This contact joins a wire to one 5 mm plug pin in a 16 A socket. Datum: its rear end, z = 0, forward positive.
- Pin: enters from the front, first touched at z = 42, tip stopping at z = 25. It may stand slightly off-centre.
- Carrier: the front part runs in a bore of 9.2 at z = 13, narrowing to 8.7 at the front. The bore's rear end at z = 13 must stop the sleeve being pulled forward.
- Rear chamber: 11.2 across, from z = -0.4 to 13.
- A spring band, 3 wide and 0.3 thick, presses on the sleeve near its mouth.
- Wire: 1.5 to 4 mm², at least 10 deep from the rear, held by two M3 × 8 screws from one side at z = 3.5 and 9.5.
- Axial load 50 N each way; rise 50 K at most.
- Damp air; 200,000 a year.

One turned piece serves as both contact and terminal, so there is no joint between them. C360 brass cuts freely, conducts well enough and takes a thread; nickel plating protects it.

At the front, two crossed slits, 0.8 wide and 18 deep, leave four fingers on a 7 mm shank. Their mouth is 4.8, so a 5 mm pin spreads them. The sleeve has about 0.6 of play to each side in the carrier and the rear chamber, which lets it follow a pin that stands off-centre. Behind 4.5 of grip the bore opens to 5.6, which gives a pin that stands askew room to tilt. The fingers' weakest section there is about 11.6 mm², or 1.4 A/mm². A 3.2 wide groove keeps the spring band in place.

The rear is a pillar 10 across and 13 long. Its shoulder catches on the 9.2 bore when the plug is pulled. A 3.5 bore, 12 deep, takes the wire, and 3.25 of wall gives each screw 6.5 threads. About 9 mm of solid brass separates the two bores.

CAD program (FreeCAD, mm):

```python
"""Live sleeve."""

from math import radians, tan
import FreeCAD as App
import Part
from FreeCAD import Vector

RIM = 46
LIVE = 5
EARTH = 7
INSERT_H = 36.5
GAP_DEPTH = 38
FLOOR = RIM - GAP_DEPTH
FACE = FLOOR + INSERT_H
GRIP = -0.2
RELIEF = 0.6
SHANK = 2
GROOVE = 1.6
PILLAR = 5
SLEEVE_END, PILLAR_L = -17, 13
SETBACK = {LIVE: 19.5, EARTH: 10}  # behind the insert's face: earth makes first
GRIP_L, LEAD_IN, EDGE = 4.5, 0.5, 0.3
SLIT_W, SLIT_L = 0.8, {LIVE: 18, EARTH: 22}
GROOVE_AT, GROOVE_W = 1.2, 3.2
WIRE_BORE, WIRE_DEPTH, DRILL_POINT = 3.5, 12, 140  # pillar terminal for 1.5 to 4 mm2
SCREW_D = 3
SCREW_Z = (3.5, 9.5)


def turned(*profile):
    """A solid of revolution about Z, from (r, z) corners."""
    points = [Vector(r, 0, z) for r, z in profile]
    face = Part.Face(Part.makePolygon(points + points[:1]))
    return face.revolve(Vector(0, 0, 0), Vector(0, 0, 1), 360)


def sleeve_sizes(pin):
    """A sleeve's length, and the depth of its bore, which ends 1 past the plug's pin."""
    return FACE - SETBACK[pin] - SLEEVE_END, INSERT_H - SETBACK[pin] + 1


pin = LIVE

length, depth = sleeve_sizes(pin)
grip, relief, shank, groove, pillar = ((pin + more) / 2 for more in (GRIP, RELIEF, SHANK, GROOVE, PILLAR))
floor, lip, point = length - depth, length - GROOVE_AT, tan(radians(90 - DRILL_POINT / 2))

body = turned((0, 0), (pillar - EDGE, 0), (pillar, EDGE), (pillar, PILLAR_L), (shank, PILLAR_L),
              (shank, lip - GROOVE_W), (groove, lip - GROOVE_W), (groove, lip), (shank, lip),
              (shank, length - EDGE), (shank - EDGE, length), (0, length))
body = body.cut(turned((0, length), (grip + LEAD_IN, length), (grip, length - LEAD_IN), (grip, length - GRIP_L),
                       (relief, length - GRIP_L - 1), (relief, floor), (grip, floor - 0.5), (grip, floor - 1.5),
                       (0, floor - 1.5 - grip * point)))
wire = WIRE_BORE / 2
body = body.cut(turned((0, 0), (wire + LEAD_IN, 0), (wire, LEAD_IN), (wire, WIRE_DEPTH), (0, WIRE_DEPTH + wire * point)))

slit_z = length - SLIT_L[pin]
for x, y in ((2 * pillar, SLIT_W), (SLIT_W, 2 * pillar)):
    body = body.cut(Part.makeBox(x, y, 2 * SLIT_L[pin], Vector(-x / 2, -y / 2, slit_z)))

for z in SCREW_Z:
    body = body.cut(Part.makeCylinder(SCREW_D / 2, pillar + 1, Vector(0, 0, z), Vector(1, 0, 0)))

result = body.removeSplitter()
Part.show(result)
```
